This fitting brings hose air into a hand tool's valve and houses a throttle knob. Datum: its seating face; measure outward along the air's path.

- Valve: M12 × 1 port, tapped 7.5 mm deep, sealed by a 12 × 16 × 1.5 mm aluminium washer under the datum.
- Hose coupler: G1/4 male, up to 12 mm of thread.
- Knob: a 7.95 mm shank crosses the air path at 9.5 mm. It has a 4 mm cross hole, and O-rings 6 mm to either side of the path. Its 20 mm disc and its retaining clip are 19.1 mm apart and bear on opposite sides of your part.
- The disc's underside has a quarter-turn slot, 2 mm deep, at 6.5 mm radius. A 2 × 6 mm spring pin in your part must stand in it, on the datum side of the shank.

Air is up to 0.69 MPa, often damp, and the hose gets tugged. 6,000 a year.

Damp air and a turning shank point to brass. Hexagon bar of 19 mm across flats gives a spanner grip and, just as useful, two parallel faces that fit between the knob's disc and clip with 0.1 mm to spare.

The knob's 8 mm bore crosses at 9.5 mm, countersunk where the O-rings enter. A 4 mm passage matches the knob's hole. Beside the bore, 3 mm from the datum, the pin's hole is 4.3 mm deep, so 1.7 mm of pin stands in the 2 mm slot.

The hose end has a G1/4 thread 12 mm deep in a hole of 14.5 mm, and an 18 mm turned collar round its mouth. The wall outside the thread is still 2.4 mm there. With that depth and the crossing bore, the body comes to 31 mm. The M12 × 1 stud is 7.5 mm long, of which 6 mm enters the port beyond the washer.

The part in FreeCAD (millimetres):

```python
"""Inlet body."""

import FreeCAD as App
import Part
from FreeCAD import Vector
from math import cos, pi, radians, sin, tan

G14 = (13.157, 1.337)  # ISO 228 G1/4
INLET_THREAD = (12, 1)
EDGE = 0.5
RELIEF = 1.5
VALVE_BORE = 8
INLET_AF = 19
INLET_HEX = 27.5
INLET_COLLAR_D = 18
INLET_COLLAR_L = 3.5
TAP_AT = 9.5
INLET_STUD = 7.5
HOSE_THREAD_L = 12
HOSE_BORE_L = 14.5
TAP_HOLE = 4
TAP_PIN_AT = 6.5
TAP_PIN_D = 2
TAP_PIN_IN = 4.3


def turned(*corners):
    """Revolves corners (diameter, z) about the z axis."""
    points = [Vector(d / 2, 0, z) for d, z in corners]
    profile = Part.Face(Part.makePolygon(points + points[:1]))
    return profile.revolve(Vector(0, 0, 0), Vector(0, 0, 1), 360)


def drilled(d, mouth, floor, angle=140):
    """A blind hole that ends in the drill's point."""
    point = d / 2 / tan(radians(angle / 2))
    return turned((0, mouth), (d, mouth), (d, floor), (0, floor - point))


def tapping(thread):
    """The drill for a tap."""
    return round(thread[0] - thread[1], 1)


def stud(thread, shoulder, tip):
    """A male thread with a relief at its shoulder."""
    d, pitch = thread
    start = shoulder - RELIEF
    chamfer = 0.75 * pitch
    root = d - 2 * chamfer
    return turned(
        (0, tip), (root, tip), (d, tip + chamfer), (d, start - chamfer),
        (root, start), (root, shoulder), (0, shoulder),
    )


def hexagon(af, height):
    """A hexagon with its corners turned off at 30 degrees; its flats face y."""
    face, wide = af - 0.1, 1.2 * af
    deep = (wide - face) / 2 * tan(radians(30))
    blank = turned(
        (0, 0), (face, 0), (wide, deep), (wide, height - deep), (face, height), (0, height),
    )
    r = af / cos30 / 2
    corners = [Vector(r * cos(i * pi / 3), r * sin(i * pi / 3), 0) for i in range(6)]
    outline = Part.Face(Part.makePolygon(corners + corners[:1]))
    return outline.extrude(Vector(0, 0, height)).common(blank)


cos30 = 3 ** 0.5 / 2
end = INLET_HEX + INLET_COLLAR_L

collar = turned(
    (0, INLET_HEX), (INLET_COLLAR_D, INLET_HEX), (INLET_COLLAR_D, end - EDGE),
    (INLET_COLLAR_D - 2 * EDGE, end), (0, end),
)
body = hexagon(INLET_AF, INLET_HEX).fuse(collar).fuse(stud(INLET_THREAD, 0, -INLET_STUD))

down = Vector(0, 0, -1)
body = body.cut(
    Part.makeCylinder(G14[0] / 2, HOSE_THREAD_L, Vector(0, 0, end), down)
)  # ISO 228 G1/4, for the hose coupler
body = body.cut(drilled(tapping(G14), end, end - HOSE_BORE_L))
body = body.cut(Part.makeCylinder(TAP_HOLE / 2, end + INLET_STUD, Vector(0, 0, end), down))

valve_mouth = Vector(0, INLET_AF / 2, TAP_AT)
inward = Vector(0, -1, 0)
countersink = VALVE_BORE / 2 + EDGE
body = body.cut(Part.makeCylinder(VALVE_BORE / 2, INLET_AF, valve_mouth, inward))
body = body.cut(Part.makeCone(countersink, 0, countersink, valve_mouth, inward))

tap_pin = drilled(TAP_PIN_D, INLET_AF / 2, INLET_AF / 2 - TAP_PIN_IN, 118)
tap_pin.rotate(Vector(0, 0, 0), Vector(1, 0, 0), -90)
tap_pin.translate(Vector(0, 0, TAP_AT - TAP_PIN_AT))
body = body.cut(tap_pin)

result = body.removeSplitter()
Part.show(result)
```
